- Bearing housing for one track axle, fitted to the hull from outside; four per robot, 48 a year.
- Datum: inner face of the side plate, on the axle's centreline; distances run outward.
- Side plate: 10 mm thick, bore 52 mm, with a lead-in for an O-ring at each face (1.5 mm long, 53 mm across at its mouth), and with four M5 threads on a 61 mm circle. The joint must keep water out of the hull.
- Axle: 20 mm, in two 6004 bearings (42 × 12 mm), with a 25 × 42 × 6 mm lip seal round its 25 mm collar on the track side. A 14 mm spacer parts the inner rings.
- Track wheel: its hollow side, 144 mm across, surrounds the housing from 16 mm outward. Its web starts at 46 mm.
- Load: 1 kN radially at 69 mm. On the two rear axles a drive chain also pulls, with up to 1.4 kN, 24 mm inward of the datum.

The wheel is overhung, so the bearings should reach as far into its hollow as they can. The housing is 45 mm long and stops 1 mm short of the web. Bearings at 0 and 26 mm have centres 26 mm apart; the outer one takes 1 kN × 63 / 26 = 2.4 kN. On a rear axle the chain adds to this. Where both loads act together at their worst, the outer bearing takes 2.4 + 1.4 × 30 / 26 = 4.0 kN and the inner one 1 × 37 / 26 + 1.4 × 56 / 26 = 4.4 kN, within the 6004's static rating of 5 kN.

All working surfaces are round and coaxial, so it is turned from 6061-T6 in two chuckings. A 36 mm bore between the seats leaves a shoulder for each outer ring. The outer seat runs on to the end and takes the lip seal too.

The 51.94 mm spigot centres the housing in the plate. Its groove, 2 mm wide and 49.6 mm at the root, holds an O-ring halfway through the plate. The 72 mm flange is 6 mm thick and ends at 16 mm, where the wheel begins. Beyond it, the wall round the seats is 4.5 mm.

The part in build123d (millimetres):

```python
"""Cartridge."""

from functools import cache
from math import acos, cos, radians, sin, tan
from build123d import *

CLEAR = {2.5: 2.9, 3: 3.4, 4: 4.5, 5: 5.5, 6: 6.6, 8: 9}
LEAD_IN = 0.5
SLIP = 0.06
BEARINGS = {"6001": (12, 28, 8, 17.1), "6003": (17, 35, 10, 22.8), "6004": (20, 42, 12, 27), "6005": (25, 47, 12, 32), "7201": (12, 32, 10, 18.4),
            "6804": (20, 32, 7, 23.8), "6800": (10, 19, 5, 12.9), "6900": (10, 22, 6, 13.8),
            "F6903": (17, 30, 7, 21.2), "30/6": (6, 17, 9, 9.5)}  # bore, outside, width, inner ring; all are sealed, the 7201 is of angular contact, and the 30/6 has two such rows
CARTRIDGE_L = 45
CARTRIDGE_D = 52
CARTRIDGE_FLANGE = 6
CARTRIDGE_BOLT_R = 30.5
OUTER_BEARING = 26
O_RING_AT, O_RING_GROOVE = 5, (49.6, 2)  # for an O-ring 49 x 1.5
SIDE_T = 10
X, Y, Z = Vector(1, 0, 0), Vector(0, 1, 0), Vector(0, 0, 1)


def polar(r, angle, centre=(0, 0)):
    return centre[0] + r * cos(radians(angle)), centre[1] + r * sin(radians(angle))


def bolt_circle(r, count, first=0):
    return [polar(r, first + 360 * k / count) for k in range(count)]


def facing(at, way, x=None):
    """A place whose z points along way."""
    return Location(Plane(at, x_dir=x or (Y if abs(Vector(way).X) > 0.9 else X), z_dir=way))


def face_at(way, level, points):
    """Places on the plane across the axis of way at that level; each point gives the other two coordinates."""
    axis = [abs(v) for v in way].index(1)
    return [facing((*p[:axis], level, *p[axis:]), way) for p in points]


def outline(*corners):
    """A polygon through corners (x, y), or (x, y, radius) where they are rounded."""
    turns = []
    for before, here, after in zip(corners[-1:] + corners[:-1], corners, corners[1:] + corners[:1]):
        p = Vector(*here[:2])
        u, v = ((Vector(*q[:2]) - p).normalized() for q in (before, after))
        r, half = sum(here[2:]), acos(max(-1, u.dot(v))) / 2
        turns.append((p + u * r / tan(half), p + (u + v).normalized() * (r / sin(half) - r), p + v * r / tan(half)) if r else (p,))
    edges = [Edge.make_three_point_arc(*t) for t in turns if len(t) == 3]
    edges += [Edge.make_line(a[-1], b[0]) for a, b in zip(turns, turns[1:] + turns[:1]) if (a[-1] - b[0]).length > 1e-6]
    face = Face(Wire(edges))
    return face if face.normal_at().Z > 0 else -face


def turned(outside, inside=None, lead=LEAD_IN):
    """Revolves steps about z. Each list reads z, diameter, z, diameter, ... z; outer corners get the lead-in chamfer."""
    steps = lambda s: [(s[k] / 2, s[k + j]) for k in range(1, len(s), 2) for j in (-1, 1)]
    points = steps(outside) + steps(inside or (outside[0], 0, outside[-1]))[::-1]
    corners = []
    for before, here, after in zip(points[-1:] + points[:-1], points, points[1:] + points[:1]):
        u, v = Vector(before) - Vector(here), Vector(after) - Vector(here)
        convex = here[0] and v.cross(u).Z > 0 and min(u.length, v.length) > 2.5 * lead > 0
        corners += [tuple(Vector(here) + w.normalized() * lead)[:2] for w in (u, v)] if convex else [here]
    revolve(Plane.XZ.location * outline(*corners), Axis.Z)


def sink(places, *profile):
    """Cuts a hole of that (diameter, depth) profile down from each place."""
    section = outline((0, 0), *((d / 2, -depth) for d, depth in profile), (0, -profile[-1][1]))
    with Locations(*places):
        add(Solid.revolve(Plane.XZ.location * section, 360, Axis.Z), mode=Mode.SUBTRACT)


def holes(places, d, depth):
    sink(places, (d, 0), (d, depth))


CARTRIDGE_BOLTS = bolt_circle(CARTRIDGE_BOLT_R, 4, 45)


@cache
def make_cartridge():
    (_, seat, width, _), spigot, (root, groove) = BEARINGS["6004"], CARTRIDGE_D - SLIP, O_RING_GROOVE
    with BuildPart() as housing:
        turned((0, spigot, O_RING_AT - groove / 2, root, O_RING_AT + groove / 2, spigot, SIDE_T, 72, SIDE_T + CARTRIDGE_FLANGE, CARTRIDGE_D - 1, CARTRIDGE_L),
               (0, seat, width, 36, OUTER_BEARING, seat, CARTRIDGE_L))
        holes(face_at(Z, SIDE_T + CARTRIDGE_FLANGE, CARTRIDGE_BOLTS), CLEAR[5], CARTRIDGE_FLANGE)
    return housing.part


result = make_cartridge()
```
